The patient's shin drives this arm on a knee-exercise chair. It hangs from a pivot shaft and turns it. All distances are down from the shaft's axis.

The shaft ends in a 21.9 mm spigot, 30 mm long, which passes across the arm and is welded to it. A sliding carrier holds the shin roll: a square sleeve with a 31 mm bore, 50 mm long. A hand knob at mid-length of its rear face presses on the arm, and has a 5.5 mm point that can enter it. The carrier must lock anywhere between 280 and 480 mm in steps of about 20 mm, must not turn, and must not fall off.

The roll's centre is 110 mm to one side. Torque at the shaft reaches 55 N m. The arm is handled and wiped daily, and the sleeve rubs on it. 1,200 a year.

A square tube stops the carrier from turning without a key. 30 x 30 x 2 mm fits the 31 mm sleeve with 1 mm to slide. Even at the shaft hole, 55 N m gives only about 34 MPa, far below the yield of S355.

The 22 mm hole goes through both side walls, so the spigot is held at two places 30 mm apart. That resists the twist from the offset roll.

Fifteen 6 mm holes in the rear wall, every 20 mm from 252 to 532 mm, take the knob's point, so the roll doesn't hang on friction alone. Pilot holes of 3.8 mm at 220 and 565 mm take screws whose heads keep the sleeve on the arm.

The tube runs from 25 mm above the axis to 580 mm below, which leaves 15 mm beyond the last screw. It is polished and chromed after welding, because paint would wear off under the sleeve.

The part in OpenSCAD (millimetres):

```openscad
// Leg arm.

$fn = 96;

ARM = 30;
CORNER = 3;
WALL = 2;  // of the tube
POINT_HOLE = 6;
ARM_L = 605;
ARM_TOP = 25;
ARM_HOLE = 22;
ROLL_AT = 332;
ROLL_PLACES = [ROLL_AT - 80 : 20 : ROLL_AT + 200];
STOP_SCREWS = [220, 565];  // behind the leg arm
TAPPING_PILOT = 3.8;
LEG_HOLES = [
    for (z = ROLL_PLACES) [-z, POINT_HOLE],
    for (z = STOP_SCREWS) [-z, TAPPING_PILOT]
];
eps = 0.01;

module rounded_square(size, r) {
    offset(r = r) square(size - 2 * r, center = true);
}

// Tube along z, drilled from its -y side.
module square_tube(size, start, end, holes = []) {
    inner = size - 2 * WALL;
    difference() {
        translate([0, 0, start])
            linear_extrude(height = end - start)
                difference() {
                    rounded_square(size, CORNER);
                    rounded_square(inner, CORNER - WALL);
                }
        for (hole = holes)
            translate([0, 0, hole[0]])
                rotate([90, 0, 0])
                    cylinder(d = hole[1], h = size / 2 + eps);
    }
}

difference() {
    square_tube(ARM, ARM_TOP - ARM_L, ARM_TOP, LEG_HOLES);
    rotate([0, 90, 0])
        cylinder(d = ARM_HOLE, h = 2 * ARM, center = true);
}
```
